Background: a racing quadcopter carries each motor on a separate arm clamped between two flat plates. Pilots carry a spare, so one shape must fit all four corners, turned over if need be.

Requirements, from the craft's centre, x forward, y left, for the front left corner:
- Motor axis at (70, 85), which is 110 mm out. The plates let go of the arm about 30 mm out.
- M3 clamp screws at (21.25, 7.5) and (15.25, 15.25).
- A battery strap fills x -10 to 10, and the opposite arm begins at y = 0.
- The motor has four M3 holes, two 19 mm apart on one diagonal and two 16 mm apart on the other, at 45° to the arm. A 6 mm clip on its axis projects below its face.
- Thrust 11 N upward; a 50 N downward knock must leave no bend.
- First bending mode above 100 Hz with 40 g at the motor.
- The propeller blows down on the arm.
- 1,600 a year.

Stiffness decides the section. At 4 mm thick and 11.5 mm wide, aluminium gives 3 x 71,000 x 61 / 80³ = 25 N/mm, so 40 g swings at about 125 Hz, less a little for the arm's own mass. At 3 mm it would fall below 100 Hz.

The knock gives 109 MPa at the worst section, 40 mm out, where the arm is 12 mm wide: 50 x 70 / 32. 7075-T6 bears that several times over. The narrow waist also leaves the propeller's air free.

The arm is one flat profile, milled from plate. Its root widens through a 25 mm radius to take both 3.1 mm screw holes, and stops at x 10.2 beside the strap and 0.1 mm short of the centreline. At the motor, four slots run from 8 to 9.5 mm radius. Each therefore takes either hole spacing, and the arm works either way up. A 7.5 mm hole clears the clip, and the pad is forked at its end.

The model, in CadQuery:

```python
"""Arm."""

import math
import cadquery as cq

MOTOR_X, MOTOR_Y = 70, 85
REACH = math.hypot(MOTOR_X, MOTOR_Y)
ARM_T = 4
ARM_W, ARM_FLARE_R = 11.5, 25
ROOT_X = (10.2, 27.5)  # an arm's root runs from beside the strap to 0.7 past the lower plate's end, which is at x 26.8
ROOT_GAP = 0.2  # left and right roots butt on the centreline
PAD = [(-20, ARM_W / 2, 26), (-7, 12.6, 5), (0, 8.8, 4), (6.5, 12.6, 10), (14.5, 11.4, 7), (18.6, 7.6, 1.5), (10.6, 5, 6)]
SHAFT_HOLE_D = 7.5
M3_FIT_D = 3.1
M3_CLEAR_D = 3.2
STACK = 30.5
ARM_SCREWS = (42.5, 15)
MOTOR_HOLES = (19, 16)  # standard M3 cross pattern


def outline(corners):
    """A closed outline through corners (x, y, radius), listed anticlockwise."""
    points = [c[:2] for c in corners]
    sketch = cq.Sketch().polygon(points + points[:1])
    for x, y, radius in corners:
        sketch = sketch.reset().vertices(cq.selectors.NearestToPointSelector((x, y, 0))).fillet(radius)
    return sketch.reset()


def along_arm(x, y):
    """A point of the frame's front left quarter, in the arm's own axes."""
    return (x * MOTOR_X + y * MOTOR_Y) / REACH, (y * MOTOR_X - x * MOTOR_Y) / REACH


def arm_edge_y(x, side):
    """Where the front (1) or rear (-1) edge of the front left arm crosses x."""
    return (x - side * ARM_W / 2 * REACH / MOTOR_Y) * MOTOR_Y / MOTOR_X


root = [(ROOT_X[0], arm_edge_y(ROOT_X[0], -1), 3), (ROOT_X[0], ROOT_GAP / 2, 2), (ROOT_X[1], ROOT_GAP / 2, 4), (ROOT_X[1], arm_edge_y(ROOT_X[1], 1), ARM_FLARE_R)]
pad = [(REACH + x, -y, r) for x, y, r in PAD] + [(REACH + x, y, r) for x, y, r in reversed(PAD)]
arm = (
    cq.Workplane("XY")
    .placeSketch(outline([(*along_arm(x, y), r) for x, y, r in root] + pad))
    .extrude(ARM_T)
    .pushPoints([along_arm(STACK / 2, STACK / 2), along_arm(ARM_SCREWS[0] / 2, ARM_SCREWS[1] / 2)])
    .circle(M3_FIT_D / 2)
    .cutBlind(ARM_T)
    .pushPoints([(REACH, 0)])
    .circle(SHAFT_HOLE_D / 2)
    .cutBlind(ARM_T)
    .center(REACH, 0)
    .polarArray(sum(MOTOR_HOLES) / 4, 45, 360, 4)  # slots take the motor either way up
    .slot2D((MOTOR_HOLES[0] - MOTOR_HOLES[1]) / 2 + M3_CLEAR_D, M3_CLEAR_D)
    .cutBlind(ARM_T)
)

result = arm
```
